The pull rod of a vibraphone's damper pedal ends in this part, between two pedal arms that are 44 mm apart at their closest. A 6 mm steel pin, 70 mm long, crosses both arms and turns in plastic bushes whose centres are 56 mm apart. The pin must turn with this part and not slide out sideways. A 10 mm steel tube rises from it, its axis crossing the pin's at right angles, midway between the arms, and pulls with up to 250 N. There is 25 mm free in front of and behind the pin. The pedal turns 5.5° at each press. 300 are made a year.

If the pull met the pin only at the middle, 125 N x 28 mm = 3.5 N·m would put 165 MPa in it. Steel bears that, but the pin would flex and press harder on the edges of its plastic bushes. A block 41 mm long supports it almost up to the arms, with 1.5 mm free at each side. Each half of the 250 N then acts about 7.5 mm from the bush's centre: 125 N x 7.5 mm = 0.94 N·m, or 44 MPa in a 6 mm pin.

The block is sawn from 14 mm square mild steel, which welds readily to the tube and gives it a flat seat 2 mm wider all round. That leaves 4 mm of steel round the bore.

The bore is drilled and reamed to 6.03 mm after welding, so heat can't pull it out of line. An M4 thread enters one long side and meets the bore. A set screw there grips the pin, so the wear stays in the bushes.

The model, in CadQuery:

```python
"""Rod eye."""

import cadquery as cq

ARM_IN = 22
ROD_EYE = 14

ROD_EYE_L = 2 * ARM_IN - 3

result = (
    cq.Workplane("XY")
    .box(ROD_EYE_L, ROD_EYE, ROD_EYE)
    .faces(">X")
    .workplane(origin=(0, 0, 0))
    .hole(6.03)
    .faces(">Y")
    .workplane(origin=(0, 0, 0))
    .hole(4, ROD_EYE / 2 - 0.5)
)
```
